A pipe crawler's front electronics bay needs a lift-off roof that also carries three angled cable fittings. Lengths x run from the tail, y is measured from the middle and z from the floor. The bay lies between the battery box, whose face is at x 938, and the front plate at x 1184, whose outline the roof continues: 144 mm wide, 10 mm eaves at 45°, top at z 121.

The walls end at z 98 under foam that works at 2 mm thick. Four lugs, welded to the roof's sides and screwed down on rails level with the walls' tops, hold the roof. A plate welded in closes its rear end, and foam on the front plate closes the joint there. The boards and their carrier reach up to z 108, and the battery's plug passes overhead with its underside at z 123.7. A stop on the battery box, 30 mm wide, reaches over the roof as far as x 954 with its underside at z 122, so the box comes out before the roof. The fittings have 16 mm threaded shanks and stand at (1026, -48), (1088, 50) and (1095, -46). Expect splashes and knocks; 60 a year.

The top has to lie between the boards at 108 and the stop at 122. At 121 it clears the stop by 1 mm and the plug by 2.7 mm and, with 1.5 mm sheet, leaves 11.5 mm above the boards.

I make it from one laser-cut 304 blank with four 45° bends. The folds give the front plate's eaves and stiffen a thin sheet along its length, so it needs no ribs. Stainless stands the wet without paint that knocks would chip.

With the lugs screwed down, the sides end at z 100, which holds the foam at its 2 mm. The sheet runs from x 943 to 1183.5: 5 mm clear of the battery box, so that the box lifts past it, and 0.5 mm clear of the front plate. Three 16.2 mm holes in the flat top take the fittings. Two are cut to size with the blank. The third, at y 50, ends 2.7 mm from a bend, under the usual 4.5 mm (twice the sheet plus the inside radius), and could be pulled out of round; it is cut at 12 mm and opened to 16.2 mm after bending.

The part in OpenSCAD (millimetres):

```openscad
// Deck.

$fn = 96;

HALF = 72;
SKIN = 1.5;
SEAM = 100;
DECK = 121;
DECK_EAVE = 10;
NOSE = 1190;
NOSE_T = 6;
// the battery box's rear face and length, and the roof's gap to the box
BATTERY_X = 321;
BATTERY_L = 617;
BATTERY_GAP = 5;
BATTERY_END = BATTERY_X + BATTERY_L;
DECK_X = BATTERY_END + BATTERY_GAP;
ELBOWS = [
    [1026, -48],  // receiver
    [1088, 50],   // head
    [1095, -46],  // battery
];
ELBOW_D = 16;
eps = 0.01;

// The body's outline across: upright sides, chamfered eaves and a flat roof.
function hood_line(half, low, top, eave) = [
    [-half, low], [-half, top - eave], [eave - half, top],
    [half - eave, top], [half, top - eave], [half, low]
];

// Sheet of thickness t, bent at radius t; the points run clockwise along its outer face.
module bent(t, points) {
    difference() {
        offset(r = 2 * t) offset(delta = -2 * t) polygon(points);
        offset(r = t) offset(delta = -2 * t) polygon(points);
    }
}

// The hood's section, closed below the seam and cut open along it.
module section() {
    low = SEAM - 4 * SKIN;
    difference() {
        bent(SKIN, hood_line(HALF, low, DECK, DECK_EAVE));
        translate([-HALF - 1, low - 1])
            square([2 * HALF + 2, SEAM - low + 1]);
    }
}

difference() {
    translate([DECK_X, 0, 0])
        rotate([90, 0, 90])
            linear_extrude(NOSE - NOSE_T - 0.5 - DECK_X)
                section();
    for (p = ELBOWS)
        translate([p[0], p[1], DECK - 2 * SKIN])
            cylinder(r = ELBOW_D / 2 + 0.1, h = 2 * SKIN + eps);
}
```
